Drives the rubber track of a 6 t crawler from a hub gearbox.

Requirements, from the hub's axis:
- Hub: spigot 180 across, flange 240 across, nine M14 threads on a 212 circle.
- Belt: 72 pitch, 16 pitches to a turn. Its inner face lies at a radius of 170 and its body is 25 thick.
- The belt's windows are 42 long and 34 wide, and go right through.
- Torque: 2200 N m continuous, 4400 at peak. One tooth may have to take it all.
- The belt wanders a few millimetres sideways.
- It runs in sand and mud, which must not pack behind the wheel.
- It must come off on site with hand tools.
- Yearly need: 200.

Sand grinds the teeth, so I choose C45, laser-cut from 25 mm plate, drilled and then hardened. In a 34 window that thickness leaves 4.5 each side for the belt to wander.

The wheel has 16 teeth. They rise from the 170 radius, where the belt rests, to 190, which stays 5 inside the belt's body. A tooth is about 35 wide at its root and 16 at its tip, so it enters the 42 window freely. Peak torque at the 183 pitch radius is 24 kN. On one tooth, 13 mm above the root, that bends it to about 61 MPa.

The bore is 180.5 for the spigot, with nine 15.5 holes for the M14 screws. Eight 20 mm holes on a 282 circle, just outside the hub's flange, let mud out.

The model, in build123d:

```python
"""Sprocket."""

import math
from build123d import *

CLEAR = {3: 3.4, 4: 4.5, 5: 5.5, 6: 6.6, 8: 9, 10: 11, 12: 13.5, 14: 15.5, 16: 17.5, 20: 22, 24: 26}
TRACK_CORE_R = 170
SPROCKET_TEETH, SPROCKET_T, SPROCKET_TIP_R = 16, 25, 190
HUB_D, HUB_BOLTS, HUB_CIRCLE = 180, 9, 212
UPRIGHT = (Align.CENTER, Align.CENTER, Align.MIN)
CUT = Mode.SUBTRACT


def polar(r, degrees):
    return r * math.cos(math.radians(degrees)), r * math.sin(math.radians(degrees))


def circle_of(count, d, start=None):
    """Points on a bolt circle, half a step off the x axis unless told otherwise."""
    return [polar(d / 2, (180 / count if start is None else start) + 360 * k / count) for k in range(count)]


def boss(d, z0, z1, at=((0, 0),), plane=Plane.XY, mode=Mode.ADD):
    with Locations(*[plane.location * Pos(x, y, min(z0, z1)) for x, y in at]):
        Cylinder(d / 2, abs(z1 - z0), align=UPRIGHT, mode=mode)


def bore(d, z0, z1, at=((0, 0),), plane=Plane.XY):
    boss(d, z0, z1, at, plane, CUT)


def outline(points, plane=Plane.XY):
    """A closed sketch through (x, y) or (x, y, corner radius)."""
    edges, ends = [], []
    for before, here, after in zip(points[-1:] + points[:-1], points, points[1:] + points[:1]):
        p, r = Vector(*here[:2]), here[2] if len(here) > 2 else 0
        a, b = (Vector(*before[:2]) - p).normalized(), (Vector(*after[:2]) - p).normalized()
        half = math.radians(a.get_angle(b)) / 2
        back = r / math.tan(half) if r else 0
        ends.append((p + a * back, p + b * back))
        if r:
            edges.append(Edge.make_three_point_arc(ends[-1][0], p + (a + b).normalized() * (r / math.sin(half) - r), ends[-1][1]))
    edges += [Edge.make_line(p[1], q[0]) for p, q in zip(ends, ends[1:] + ends[:1]) if (p[1] - q[0]).length > 1e-6]
    face = Face(Wire.combine(edges)[0])
    return plane * (face if face.normal_at().Z > 0 else -face)


step, rim = 360 / SPROCKET_TEETH, []
for k in range(SPROCKET_TEETH):
    rim += [(*polar(r, step * k + a), radius) for r, a, radius in ((TRACK_CORE_R, -6, 6), (SPROCKET_TIP_R, -2.4, 4), (SPROCKET_TIP_R, 2.4, 4), (TRACK_CORE_R, 6, 6))]
with BuildPart() as sprocket:
    extrude(outline(rim), SPROCKET_T)
    bore(HUB_D + 0.5, 0, SPROCKET_T)
    bore(20, 0, SPROCKET_T, circle_of(8, 282))  # lets mud out
    bore(CLEAR[14], 0, SPROCKET_T, circle_of(HUB_BOLTS, HUB_CIRCLE))

result = sprocket.part
```
